We need the palm-side frame of a powered partial hand, 200 a year. It holds four finger bases, and a prosthetist bends its rear by hand and laminates it into a socket.

Datum: index knuckle axis; x forward, y toward the little finger, z up. The bases rest on the frame at z = -1.4. Fingers stand at (0, 0), (2.5, 19.8), (-1.5, 39.6) and (-7, 59.4), turned by 0, 2.5, 5 and 7.5°. Each takes two M2 screws, 8.7 behind its axis and 3 to either side. Each also wears a knuckle cap, 16.4 wide, which reaches down to z = -2.6 and back to 6.6 behind the finger's axis; the frame must clear it.

The thumb's mount is held by two M2 screws, 5.4 apart up a face that rises at 42° toward -y, their midpoint at (-43.3, -8.0, 2.3). Its driver board, 9 x 13.8 mm, stands upright at y = 10.2, centred at z = 5.7, and faces the wrist. The frame only places the thumb: once the mount's own anchor plate is laminated into the socket, that plate carries it.

A finger can load the frame lengthwise with 180 N. It lives in sweat and resin.

It must bend by hand at the clinic, yet hold the fingers in line, so I cut it from 1.21 mm stainless 316 sheet, which also stands sweat. A crossbar 4.5 mm deep steps along the four fingers. Behind three of them runs a strip with three 8 mm eyelets at 10 mm pitch, where resin can key in. The waists between the eyelets are 3.3 mm wide, so the strip bends there; 180 N on 4.0 mm² is 45 MPa. Two slots in each root leave 5.4 mm of width.

The index strip has one eyelet and then runs on as a narrow neck to the thumb. One straight 42° bend brings its end to the mount's angle, where two holes are tapped M2, so no nuts are needed inside the socket. A tab 7 mm wide between index and middle finger is bent up by 90° and carries the board. Both bends have a 1.5 mm inside radius.

The part in build123d (millimetres):

```python
"""Palm frame. x and y start at the index knuckle axis; z = 0 is the frame's underside, 2.61 below that axis."""

import math
from build123d import *

PITCH, SPREAD = 19.8, 2.5        # frame size S, fingers fanned out
STAGGER = (0, 2.5, -1.5, -7)
BLOCK_BOTTOM = -1.4
SCREW_X, SCREW_Y = -8.7, 3
CAP_W = 16.4
SHEET, BEND_R = 1.21, 1.5
EYELET_D, EYELET_HOLE, EYELET_PITCH, EYELET_X, WAIST_R = 8, 4.2, 10, -22, 2.5
BAR_REAR, BAR_FRONT, BAR_END, BAR_R = -11.2, -6.7, 5.4, 0.8
SLOT_X, SLOT_L, SLOT_W, SLOT_Y, M2_CLEAR = -15.3, 6.6, 1.3, 1.35, 2.2
THUMB_ROOT_Y, NECK_W = -2.4, 3.3      # the thumb's strip has one straight bend
TAB_X, TAB_Y, TAB_W, TAB_H = -11.3, 10.2, 7, 9      # an upright tab between index and middle finger carries the thumb's board
SWIVEL_AT, ROLL = (-35, -13.5, -3.8), 42
ANCHOR_H = 7
STRAP_Z, STRAP_EYELETS = 8.3, (-2.7, 3.6)
STRAP_HOLES = (-2.7, 2.7)
MIN_Z = (Align.CENTER, Align.CENTER, Align.MIN)


def sin(a):
    return math.sin(math.radians(a))


def cos(a):
    return math.cos(math.radians(a))


def rect(x0, x1, y0, y1, r=0, mode=Mode.ADD):
    with Locations(((x0 + x1) / 2, (y0 + y1) / 2)):
        return RectangleRounded(x1 - x0, y1 - y0, r, mode=mode) if r else Rectangle(x1 - x0, y1 - y0, mode=mode)


def outline(points):
    with BuildSketch() as s:
        with BuildLine():
            Polyline(*points, close=True)
        make_face()
    return s.sketch


def near(vertices, *points):
    return [min(vertices, key=lambda v: math.dist((v.X, v.Y), p)) for p in points]


def upward(sketch, z0, z1, mode=Mode.ADD):
    extrude(Plane.XY.offset(z0) * sketch, z1 - z0, dir=(0, 0, 1), mode=mode)


def box_sketch(x0, x1, y0, y1, r=0):
    with BuildSketch() as s:
        rect(x0, x1, y0, y1, r)
    return s.sketch


def bore(d, start, way, depth, point=False, mode=Mode.SUBTRACT):
    """A round hole; point: it ends in a 118 degree drill's cone."""
    with Locations(Plane(origin=start, z_dir=way)):
        Cylinder(d / 2, depth, align=MIN_Z, mode=mode)
        if point:
            with Locations((0, 0, depth)):
                Cone(d / 2, 0, 0.3 * d, align=MIN_Z, mode=mode)


STATIONS = [Location((x, i * PITCH, 0), (0, 0, i * SPREAD)) for i, x in enumerate(STAGGER)]
BEND_START_Y = SWIVEL_AT[1] + (ANCHOR_H + SHEET - (BLOCK_BOTTOM - SHEET - SWIVEL_AT[2]) * cos(ROLL)) / sin(ROLL) + (BEND_R + SHEET) * math.tan(math.radians(ROLL / 2))
STRAP_X = SWIVEL_AT[0] - STRAP_Z
STRAP_START = -(BEND_START_Y - (BEND_R + SHEET) * sin(ROLL) - SWIVEL_AT[1]) * cos(ROLL) + (BLOCK_BOTTOM + BEND_R - (BEND_R + SHEET) * cos(ROLL) - SWIVEL_AT[2]) * sin(ROLL)


def eyelets(xs, y=0):
    """A chain of round eyelets with waists between them."""
    r = EYELET_D / 2
    with BuildSketch() as s:
        with Locations(*((x, y) for x in xs)):
            Circle(r)
        for a, b in zip(xs, xs[1:]):
            half = abs(b - a) / 2
            off = math.sqrt((r + WAIST_R) ** 2 - half ** 2)
            x, h = (a + b) / 2, off * r / (r + WAIST_R)
            w = half * WAIST_R / (r + WAIST_R)
            with BuildLine():
                ThreePointArc((x - w, y + h), (x, y + off - WAIST_R), (x + w, y + h))
                Polyline((x + w, y + h), (x + half, y), (x + w, y - h))
                ThreePointArc((x + w, y - h), (x, y - off + WAIST_R), (x - w, y - h))
                Polyline((x - w, y - h), (x - half, y), (x - w, y + h))
            make_face()
    return s.sketch


def strip(count, y=0):
    """A slotted root and its eyelets, which the prosthetist bends and laminates into the socket."""
    xs = [EYELET_X - k * EYELET_PITCH for k in range(count)]
    with BuildSketch() as s:
        add(eyelets(xs, y))
        rect(EYELET_X, BAR_REAR + 1, y - EYELET_D / 2, y + EYELET_D / 2)
        with Locations(*((x, y) for x in xs)):
            Circle(EYELET_HOLE / 2, mode=Mode.SUBTRACT)
        with Locations((SLOT_X, y - SLOT_Y), (SLOT_X, y + SLOT_Y)):
            SlotOverall(SLOT_L, SLOT_W, mode=Mode.SUBTRACT)
    return s.sketch


def frame_outline(palm=False):
    """The stepped crossbar with a strip behind each finger; on the palm side the index strip runs on to the thumb."""
    def at(i, x, y):
        return tuple((STATIONS[i] * Pos(x, y)).position)[:2]

    first = THUMB_ROOT_Y - EYELET_D / 2 if palm else -BAR_END
    sides = lambda i, inner: (-inner if i else first, inner if i < 3 else BAR_END)
    front = [at(i, BAR_FRONT, y) for i in range(4) for y in sides(i, CAP_W / 2 + 0.4)]
    rear = [at(i, BAR_REAR, y) for i in range(4) for y in sides(i, BAR_END + 0.8)]
    with BuildSketch() as s:
        add(outline(front + rear[::-1]))
        fillet(near(s.vertices(), *front, *rear[1 if palm else 0:]), BAR_R)
        for i, place in enumerate(STATIONS):
            with Locations(place):
                add(strip(1, THUMB_ROOT_Y) if palm and i == 0 else strip(3))
                with Locations((SCREW_X, -SCREW_Y), (SCREW_X, SCREW_Y)):
                    Circle(M2_CLEAR / 2, mode=Mode.SUBTRACT)
        if palm:
            r, joint = EYELET_D / 2, EYELET_X - EYELET_D / 2 + 1
            far = BEND_START_Y + NECK_W
            neck = [(joint, THUMB_ROOT_Y - NECK_W / 2), (STRAP_X + r, BEND_START_Y), (STRAP_X - r, BEND_START_Y), (STRAP_X - r, far), (STRAP_X + r, far), (joint, THUMB_ROOT_Y + NECK_W / 2)]
            with BuildSketch(mode=Mode.PRIVATE) as link:
                add(outline(neck))
                fillet(near(link.vertices(), neck[3], neck[4]), WAIST_R)
            add(link.sketch)
            rect(TAB_X, BAR_REAR + 3, TAB_Y - TAB_W / 2, TAB_Y + TAB_W / 2)
    return s.sketch


def strap_outline():
    """The end of the thumb's strip, which places the thumb until its anchor plate is laminated in; x runs from the bend outward."""
    xs = [y - STRAP_START for y in STRAP_EYELETS]
    with BuildSketch() as s:
        add(eyelets(xs))
        rect(0, xs[0], -EYELET_D / 2, EYELET_D / 2)
        rect(-EYELET_D, 0, -EYELET_D, EYELET_D, mode=Mode.SUBTRACT)
    return s.sketch


def tab_outline():
    """The upright part of the tab; x runs from the bend outward."""
    with BuildSketch() as s:
        rect(0, TAB_H, -TAB_W / 2, TAB_W / 2)
        fillet(s.vertices().group_by(Axis.X)[-1], BAR_R)
    return s.sketch


STRAP_END = Pos(STRAP_X, BEND_START_Y, SHEET + BEND_R) * Rot(-ROLL, 0, 0) * Pos(0, 0, -SHEET - BEND_R) * Rot(0, 0, -90)      # its underside, where the bend ends
TAB_FACE = TAB_X - BEND_R - SHEET

with BuildPart() as p:
    upward(frame_outline(True), 0, SHEET)
    revolve(Plane.XZ.offset(-BEND_START_Y) * box_sketch(STRAP_X - EYELET_D / 2, STRAP_X + EYELET_D / 2, 0, SHEET), Axis((0, BEND_START_Y, SHEET + BEND_R), (-1, 0, 0)), ROLL)
    extrude(STRAP_END * strap_outline(), SHEET, dir=(0, sin(ROLL), cos(ROLL)))
    for y in STRAP_HOLES:
        bore(2, (STRAP_END * Pos(y - STRAP_START, 0)).position, (0, sin(ROLL), cos(ROLL)), SHEET)
    revolve(Plane.YZ.offset(TAB_X) * box_sketch(TAB_Y - TAB_W / 2, TAB_Y + TAB_W / 2, 0, SHEET), Axis((TAB_X, 0, SHEET + BEND_R), (0, 1, 0)), 90)
    extrude(Plane(origin=(TAB_FACE, TAB_Y, SHEET + BEND_R), x_dir=(0, 0, 1), z_dir=(1, 0, 0)) * tab_outline(), SHEET, dir=(1, 0, 0))

result = p.part
```
